We need the shaft of an outrunner motor that drives a drone's propeller directly. Heights are from the motor's mounting face, upward.

Two bearings of 6 mm bore sit at 0 to 5 and 16 to 21 mm; their inner rings are 8.2 mm across. A wave washer on the upper one gives 10 N of preload when 0.5 mm high. Under the lower one go a 0.5 mm shim and a 5 mm E-clip, 0.7 mm thick. The rotor bell has a 6 mm bore from 23.6 to 30.5. Above it come the propeller's hub, bore 4.1, up to 35.5, and a washer, bore 4.2, up to 37.5. The recess below the motor ends at -3.3.

Thrust pulls the bell upward with 30 N at 4,800 rpm. Torque goes straight from bell to propeller. Rain reaches the motor. 800 a year.

With no torque to carry, this shaft only has to run true, hold the bell and pass 30 N to the lower bearing. It is turned in 303 stainless steel, for the rain, and its journal and press seat are ground.

The journal is 5.98 mm, a sliding fit for bonded bearings. A 7.6 mm collar from 21.5 to 23.6 mm presses on the wave washer and stops the bell; it is smaller than the inner ring, so it can't rub on a shield. Above it the 6.03 mm seat is a press fit over 6.2 mm. Even 10 MPa of pressure with friction of 0.1 would hold π × 6 × 6.2 × 1 = 117 N, four times the thrust.

The clip's groove is 5 mm across, where thrust and preload together, 40 N, make 2 MPa. A 3.95 mm pilot centres the propeller and ends at 37 mm, just below the washer's top. The lower end stops at -2.6, clear of the recess.

The model, in build123d:

```python
"""Motor shaft."""

from build123d import *

ADD = Mode.ADD
TUBE_TOP = 21
JOURNAL_D, SHAFT_SEAT_D, SHIM_T = 5.98, 6.03, 0.5
BELL_Z = 21
BELL_RECESS = 2.6
MOTOR_SHAFT = ([(5.4, -2.6), (JOURNAL_D, -2.3), (JOURNAL_D, -1.25), (5, -1.25), (5, -SHIM_T), (JOURNAL_D, -SHIM_T), (JOURNAL_D, TUBE_TOP + 0.5), (7.6, TUBE_TOP + 0.5),
                (7.6, BELL_Z + BELL_RECESS), (SHAFT_SEAT_D, BELL_Z + BELL_RECESS), (SHAFT_SEAT_D, 29.8), (5.7, 30.3), (3.95, 30.3), (3.95, 36.7), (3.35, 37)], [])
CENTRE = [(0, 0)]


def turned(points, mode=ADD, on=Plane.XY, spots=CENTRE):
    """Revolves a closed outline of (diameter, z) about the plane's normal, at each spot."""
    solid = Solid.revolve(Face(Wire.make_polygon([(d / 2, 0, z) for d, z in points])), 360, Axis.Z)
    add([on.location * Pos(x, y) * solid for x, y in spots], mode=mode)


def lathe_form(form):
    outside, bore = form
    turned(outside + (bore[::-1] or [(0, outside[-1][1]), (0, outside[0][1])]))


with BuildPart() as shaft:
    lathe_form(MOTOR_SHAFT)

result = shaft.part
```
